Three of these gears roll between the sun and the fixed ring of a reducer, 9,000 a year in all.

The sun has 18 teeth, module 0.9, 20°, profile shift +0.25, and is 22 mm wide. The ring has 72 teeth, with tips at 63 mm and roots at 66.6 mm, and is 21 mm wide. The gear's axis lies 20.25 mm from the common centre, and all three gears share one middle plane. Backlash is 0.05 mm a mesh, half from each gear.

It runs on two needle cages, each 10 mm wide and 14 mm across the needles, on a fixed 10 mm pin. Hardened washers, 16 mm across, stand 20.2 mm apart at its ends. The carrier's window is 33 mm wide.

Each mesh loads the teeth with 778 N, so the pin feels 1,556 N; double both at peak. Speed on the pin is 1,870 rpm, 3,200 at most, in grease. Tooth flanks cannot be ground here.

The centre distance gives the tooth count: 2 x 20.25 / 0.9 − 18 = 27. A shift of −0.25 answers the sun's +0.25, so the centres stay where they are.

Contact with the sun reaches 190 x 2.49 x √(778 / (20 x 16.2) x 5/3) = 946 MPa. That needs a hard skin, and the needles need one in the bore too. So it is 16MnCr5, hobbed and case-hardened. The flanks cannot be ground, so the gear is held on its pitch circle while bore and faces are ground true to the teeth.

The bore of 14.01 mm is the needles' race and gives them 0.01 mm of play. The gear is 20 mm wide, which leaves 0.2 of float between the washers. Each tooth is 0.025 mm thin for backlash. The tooth ends are chamfered 0.5 mm. Between root and bore, 3.8 mm of wall remains.

The part in FreeCAD (millimetres):

```python
"""Planet gear."""

import math
import FreeCAD as App
import Part
from FreeCAD import Vector

EDGE = 0.3  # broken edges, seams and the mouths of holes
LEAD = 0.5  # chamfer of the tooth ends
MODULE = 0.9
PRESSURE_ANGLE = 20
PLANET_TEETH = 27
THINNING = 0.025  # of each tooth: 0.05 of backlash a mesh; with the needles' play, 10 arc minutes at the output
SHIFT = 0.25  # outward on the sun, inward on planets and ring: it eases the sun's flanks
SHIFT_GAIN = 2 * SHIFT * MODULE * math.tan(math.radians(PRESSURE_ANGLE))  # of a tooth's thickness
TOOTH_FILLET = 0.3 * MODULE
PLANET_TIP_D = MODULE * (PLANET_TEETH + 2 - 2 * SHIFT)
TOOTH_DEEP = 2.25 * MODULE
PLANET_W = 20
PIN_D = 10
NEEDLE_D = 2
PLANET_BORE = PIN_D + 2 * NEEDLE_D + 0.01  # G6


def polar(radius, degrees):
    return Vector(radius * math.cos(math.radians(degrees)), radius * math.sin(math.radians(degrees)), 0)


def tangent_arc(start, end, tangent):
    """An arc that leaves its start along the unit vector tangent."""
    chord = end - start
    along = chord / chord.Length
    middle = start + (tangent + along) * (chord.Length / (2 * (1 + tangent.dot(along))))
    return Part.Arc(start, middle, end)


def base_radius(teeth):
    return MODULE * teeth / 2 * math.cos(math.radians(PRESSURE_ANGLE))


def half_tooth(teeth, radius, thinning):
    """Half the angle that an involute tooth takes up at this radius."""
    alpha = math.radians(PRESSURE_ANGLE)
    roll = math.acos(min(1, base_radius(teeth) / radius))
    return math.degrees((math.pi / 2 - thinning / MODULE) / teeth + math.tan(alpha) - alpha - math.tan(roll) + roll)


def gear_outline(teeth, tip_d, thinning):
    """Involute teeth with round roots, one of them on +x."""
    root, tip = tip_d / 2 - TOOTH_DEEP, tip_d / 2
    start, base = root + TOOTH_FILLET, base_radius(teeth)
    flank = [(r, half_tooth(teeth, r, thinning)) for r in (start, *(base + (tip - base) * (k / 4) ** 1.5 for k in range(5)))]
    foot = flank[0][1] + math.degrees(TOOTH_FILLET / root)
    pitch = 360 / teeth
    curves = []
    for middle in (k * pitch for k in range(teeth)):
        involutes, fillets = [], []
        for side in (-1, 1):
            involute = Part.BSplineCurve()
            involute.interpolate([polar(r, middle + side * a) for r, a in flank])
            involutes.append(involute)
            fillets.append(tangent_arc(polar(root, middle + side * foot), polar(start, middle + side * flank[0][1]), polar(1, middle + side * (foot - 90))))
        tip_arc = Part.Arc(polar(tip, middle - flank[-1][1]), polar(tip, middle), polar(tip, middle + flank[-1][1]))
        root_arc = Part.Arc(polar(root, middle + foot), polar(root, middle + pitch / 2), polar(root, middle + pitch - foot))
        curves += [fillets[0], involutes[0], tip_arc, involutes[1], fillets[1], root_arc]
    return Part.Face(Part.Wire([c.toShape() for c in curves]))


gear = gear_outline(PLANET_TEETH, PLANET_TIP_D, THINNING + SHIFT_GAIN).extrude(Vector(0, 0, PLANET_W))

# chamfered tooth ends, and the bore that is the needles' raceway
inner, outer = PLANET_BORE / 2, PLANET_TIP_D / 2 + EDGE
corners = [
    (inner + EDGE, 0), (outer - EDGE - LEAD, 0),
    (outer, EDGE + LEAD), (outer, PLANET_W - EDGE - LEAD),
    (outer - EDGE - LEAD, PLANET_W), (inner + EDGE, PLANET_W),
    (inner, PLANET_W - EDGE), (inner, EDGE)]
points = [Vector(r, 0, z) for r, z in corners]
section = Part.Face(Part.makePolygon(points + points[:1]))
section.rotate(Vector(0, 0, 0), Vector(0, 0, 1), 180 / PLANET_TEETH)  # the seam falls in a tooth gap
blank = section.revolve(Vector(0, 0, 0), Vector(0, 0, 1), 360)

result = gear.common(blank)
Part.show(result)
```
